At the end of each drone arm, a housing joins the motor to the arm tube and shelters the speed controller. Datum: the rotor's upright axis at the height of the tube's axis, x outward. The 31.75 mm tube brings the supply wires, ends at x = −58 and has a level 3.2 mm cross hole at x = −83. The motor's seat is at z = 19, with a 30 mm pilot 3 mm deep, four M4 threads on a 40 mm circle at 45°, and three 3.6 mm wires dropping at x = 32. The controller, potted, 68 x 30 x 17 mm and centred at x = 6, rides on a flat lid whose inner face is at z = −27.5. The motor lifts with 155 N and twists with 5.5 N m. Rain and spray reach it, and the controller needs air. Build rate: 1800 a year.

Tube, motor and lid must sit true to each other, so one piece of 6061-T6 is milled to carry all three.

The box is 100 x 48 x 46.5 mm, open below. Side walls are 1.8 mm; the roof under the motor and the wall toward the arm are 3 mm. The room inside, 95 x 44 mm, takes the controller and its leads. Its 14 mm corner radii leave metal for the lid's four M3 threads.

A 42 mm collar grips 40 mm of tube in a 31.9 mm bore. At its mouth the lift makes 155 N × 98 mm = 15 N m. A 1.2 mm slit and two M3 screws close the collar, and a cross bolt stops the box turning or sliding off. A 22 mm hole passes the harness.

Ten 22 x 3.2 mm slots in each side let air through. They also admit water, so the lid needs drains.

CAD program (CadQuery, mm):

```python
"""Motor box."""

import cadquery as cq

PITCH = {3: 0.5, 4: 0.7, 5: 0.8, 6: 1.0}  # ISO metric coarse
CLEAR = {3: 3.4, 4: 4.5, 5: 5.3, 6: 6.6}  # clearance holes
LEAD_IN = 0.5
SLIT = 1.2  # width of the collar's slit
COLLAR_BORE = 31.9
SLEEVE_D = 37
SLEEVE_W = 35
BOX_IN, BOX_OUT, BOX_W, BOX_TOP, BOX_BOTTOM, BOX_R = -56, 44, 48, 19, -27.5, 3
BOX_WALL, BOX_BACK, BOX_ROOF, ROOM_R, BOX_WAY = 1.8, 3, 3, 14, 22
PANEL_SIZE, PANEL_R, PANEL_DEEP = (38, 39), 4.1, 0.5  # the sunk panel in its end
COVER_INSET = 3.7
COVER_THREAD = 7
COLLAR_END, COLLAR_STOP, COLLAR_BOLT_X = -98, -58, -83
COLLAR_LUG_W, COLLAR_LUG_Z, COLLAR_LUG_END, COLLAR_RIB_Z, COLLAR_SCREWS, COLLAR_SCREW_Z, COLLAR_BLEND = 14, -26.5, -74, -21, (-92, -81), -22.8, 5.7
SAW_D, SAW_END, SAW_Z = 40, -80, -34.5  # run-out of the collar's slit
VENT_XS, VENT_L, VENT_W, VENT_Z, VENT_STEP, VENTS = (-27, 15), 22, 3.2, -5, 6, 5
PHASE_X, PHASE_WAY = 32, (16, 6)
PILOT_D = 30
MOUNT_PCD = 40

COVER_SCREWS = [(x, s * (BOX_W / 2 - COVER_INSET)) for x in (BOX_IN + COVER_INSET, BOX_OUT - COVER_INSET) for s in (-1, 1)]


def block(x, y, z):
    size = (abs(x[1] - x[0]), abs(y[1] - y[0]), abs(z[1] - z[0]))
    return cq.Workplane("XY").box(*size).translate((sum(x) / 2, sum(y) / 2, sum(z) / 2))


def span(width):
    return (-width / 2, width / 2)


def tapped(d, points, z, depth):
    """Blind threads, drilled three pitches deeper."""
    plane = cq.Workplane("XY", origin=(0, 0, z))
    thread = plane.pushPoints(points).circle(d / 2).extrude(depth)
    drill = plane.pushPoints(points).circle((d - PITCH[d]) / 2).extrude(depth + 3 * PITCH[d])
    return thread.union(drill)


VENT_PLACES = [(x, VENT_Z + VENT_STEP * (k - (VENTS - 1) / 2)) for x in VENT_XS for k in range(VENTS)]

# The round of the tube socket with its two flats, and the lug below it
root_z = -((SLEEVE_D / 2) ** 2 - (COLLAR_LUG_W / 2) ** 2) ** 0.5
collar = (
    cq.Workplane("YZ", origin=(COLLAR_END, 0, 0))
    .circle(SLEEVE_D / 2)
    .extrude(BOX_IN - COLLAR_END)
    .union(block((COLLAR_END, BOX_IN), span(COLLAR_LUG_W), (COLLAR_LUG_Z, 0)))
    .edges("|X")
    .edges(
        cq.selectors.BoxSelector(
            (COLLAR_END, -COLLAR_LUG_W / 2 - 0.5, root_z - 0.5),
            (BOX_IN, COLLAR_LUG_W / 2 + 0.5, root_z + 0.5),
        )
    )
    .fillet(COLLAR_BLEND)
    .intersect(block((COLLAR_END, BOX_IN), span(SLEEVE_W), span(3 * SLEEVE_D)))
    .cut(block((COLLAR_LUG_END, BOX_IN), span(BOX_W), (BOX_BOTTOM, COLLAR_RIB_Z)))
)

room = (BOX_IN + BOX_BACK, BOX_OUT - BOX_WALL)
box = (
    block((BOX_IN, BOX_OUT), span(BOX_W), (BOX_BOTTOM, BOX_TOP))
    .edges("|Z and >X")
    .fillet(BOX_R)
    .union(collar)
    .cut(
        block(room, span(BOX_W - 2 * BOX_WALL), (BOX_BOTTOM, BOX_TOP - BOX_ROOF))
        .edges("|Z")
        .fillet(ROOM_R)
    )
    .cut(
        cq.Workplane("YZ", origin=(BOX_OUT, 0, (BOX_TOP + BOX_BOTTOM) / 2))
        .rect(*PANEL_SIZE)
        .extrude(-PANEL_DEEP)
        .edges("|X")
        .fillet(PANEL_R)
    )
)

# Collar: bore, slit and screws
box = (
    box.cut(cq.Workplane("YZ", origin=(COLLAR_END, 0, 0)).circle(COLLAR_BORE / 2).extrude(COLLAR_STOP - COLLAR_END))
    .cut(cq.Workplane("YZ", origin=(COLLAR_STOP, 0, 0)).circle(BOX_WAY / 2).extrude(room[0] + 2 - COLLAR_STOP))
    .edges(cq.selectors.NearestToPointSelector((COLLAR_END, 0, 0)))
    .chamfer(LEAD_IN)
    .cut(
        cq.Workplane("XZ")
        .center(COLLAR_END, SAW_Z)
        .slot2D(2 * (SAW_END - COLLAR_END) + SAW_D, SAW_D)
        .extrude(SLIT / 2, both=True)
    )
)
screws = [(x, COLLAR_SCREW_Z) for x in COLLAR_SCREWS]
box = (
    box.cut(cq.Workplane("XZ").pushPoints(screws).circle(CLEAR[3] / 2).extrude(BOX_W))
    .cut(cq.Workplane("XZ").pushPoints(screws).circle(3 / 2).extrude(-BOX_W))
    .cut(cq.Workplane("XZ").center(COLLAR_BOLT_X, 0).circle(3.2 / 2).extrude(BOX_W, both=True))
)

# Vents
box = box.cut(cq.Workplane("XZ").pushPoints(VENT_PLACES).slot2D(VENT_L, VENT_W).extrude(BOX_W, both=True))

# Motor mount in the roof
top = cq.Workplane("XY", origin=(0, 0, BOX_TOP))
box = (
    box.cut(top.circle((PILOT_D + 0.1) / 2).extrude(-BOX_ROOF))
    .cut(top.polarArray(MOUNT_PCD / 2, 45, 360, 4).circle(CLEAR[4] / 2).extrude(-BOX_ROOF))
    .cut(top.pushPoints([(PHASE_X, 0)]).slot2D(*PHASE_WAY, angle=90).extrude(-BOX_ROOF))
    .edges(cq.selectors.NearestToPointSelector((0, 0, BOX_TOP)))
    .chamfer(LEAD_IN)
)

# Cover screws
result = box.cut(tapped(3, COVER_SCREWS, BOX_BOTTOM, COVER_THREAD))
```
